A caster's released brake must lift clear of the tyre and stay there without rattling. The spring for this sits on the brake's rocker, on two 3 mm rivets 23 mm apart and 13 mm behind the pivot line, over a seat 32 mm wide that ends 17.5 mm behind that line. It pushes against the roof of the surrounding channel. The roof is 2.9 mm above the seat over the pivot and closes by 3° toward the front; parking swings the rocker 11° further that way. Ahead of the pivot the roof's middle opens into the swivel head, so only its sides can be leaned on, and they are flat out to 15 mm from the centre. From 13 mm behind the pivot line rearward, a 13 mm wide pedal nose needs free passage. The weights take about 30 N mm to lift; allow several times that for grease and dirt. 200,000 a year.

With under 3 mm of height, a leaf fits where a coil wouldn't. It is 0.5 mm hard spring strip, cut and bent in a progressive die, tumbled, zinc plated and baked.

The leaf is forked. Its two prongs reach about 9 mm ahead of the pivot and lean on the roof's sides, 30 mm over their outer edges, where the roof is still flat. They taper from the root to 2.5 mm at the tips, so they bend along their whole length instead of only at the root.

One gentle bend of 6.1°, with an inside radius of four thicknesses, lifts the prongs to the roof. Free, the part is bent 4.5° further, which gives the preload. I estimate 165 N mm at rest, over five times the weights; samples should confirm it. The root has a notch 14 mm wide for the pedal's nose.

CAD program (CadQuery, mm):

```python
"""Return spring."""

import math

import cadquery as cq

HOLE_PLAY = 0.2
TAIL_GAP = 9
LEAF_W = 32
LEAF_NOTCH = (12.5, 14)
LEAF_RIVET_D, LEAF_RIVET_AT, LEAF_RIVET_PITCH = 3, 13, 23
SPRING_T = 0.5
SPRING_RUN = [7.3, (2, -6.1), 20]
PRONG_L, PRONG_W, PRONG_SPAN = 15.5, 2.5, 30  # the prongs taper, so that they bend along their whole length
LEAF_TO = LEAF_RIVET_AT + 1.5 * LEAF_RIVET_D
LEAF_RIVETS = [(LEAF_RIVET_AT, side * LEAF_RIVET_PITCH / 2) for side in (-1, 1)]

root_l, (bend_r, bend_angle), prong_run = SPRING_RUN
bend_x, bend_z = LEAF_TO - root_l, bend_r + SPRING_T
angle = math.radians(abs(bend_angle))


def past_bend(radius, length):
    """Point (x, z) at a length past the bend, on the line that leaves it at this radius."""
    return (
        bend_x - radius * math.sin(angle) - length * math.cos(angle),
        bend_z - radius * math.cos(angle) + length * math.sin(angle),
    )


def rounded(corners):
    """A closed outline from corners (x, y, radius)."""
    points = [cq.Vector(x, y) for x, y, r in corners]
    outline = cq.Workplane("XY")
    for i, (x, y, r) in enumerate(corners):
        corner = points[i]
        back = (points[i - 1] - corner).normalized()
        ahead = (points[(i + 1) % len(points)] - corner).normalized()
        half_angle = back.getAngle(ahead) / 2
        reach = r / math.tan(half_angle)
        start, end = corner + back * reach, corner + ahead * reach
        middle = corner + (back + ahead).normalized() * (r / math.sin(half_angle) - r)
        outline = outline.lineTo(start.x, start.y) if i else outline.moveTo(start.x, start.y)
        outline = outline.threePointArc((middle.x, middle.y), (end.x, end.y))
    return outline.close()


def symmetric(half):
    return rounded([(x, -y, r) for x, y, r in half] + half[::-1])


def leaf(front):
    """The leaf's outline: the given front corners, and the riveted root."""
    notch, side = LEAF_NOTCH[1] / 2, LEAF_W / 2
    return symmetric([*front, (LEAF_RIVET_AT - 6, side, 4), (LEAF_TO, side, 2), (LEAF_TO, notch, 1), (LEAF_NOTCH[0], notch, 1)])


tip, outer = past_bend(bend_r + SPRING_T / 2, prong_run)[0] + SPRING_T, PRONG_SPAN / 2
plan = leaf([(tip + PRONG_L, LEAF_NOTCH[1] / 2, 4), (tip, outer - PRONG_W, 1), (tip, outer, 1)]).extrude(TAIL_GAP)
rivet_holes = (
    cq.Workplane("XY")
    .pushPoints(LEAF_RIVETS)
    .circle((LEAF_RIVET_D + HOLE_PLAY) / 2)
    .extrude(TAIL_GAP)
)

strip = (
    cq.Workplane("XZ")
    .moveTo(LEAF_TO, 0)
    .lineTo(bend_x, 0)
    .tangentArcPoint(past_bend(bend_r + SPRING_T, 0), relative=False)
    .lineTo(*past_bend(bend_r + SPRING_T, prong_run))
    .lineTo(*past_bend(bend_r, prong_run))
    .lineTo(*past_bend(bend_r, 0))
    .tangentArcPoint((bend_x, SPRING_T), relative=False)
    .lineTo(LEAF_TO, SPRING_T)
    .close()
    .extrude(LEAF_W / 2, both=True)
)

result = strip.intersect(plan.cut(rivet_holes))
```
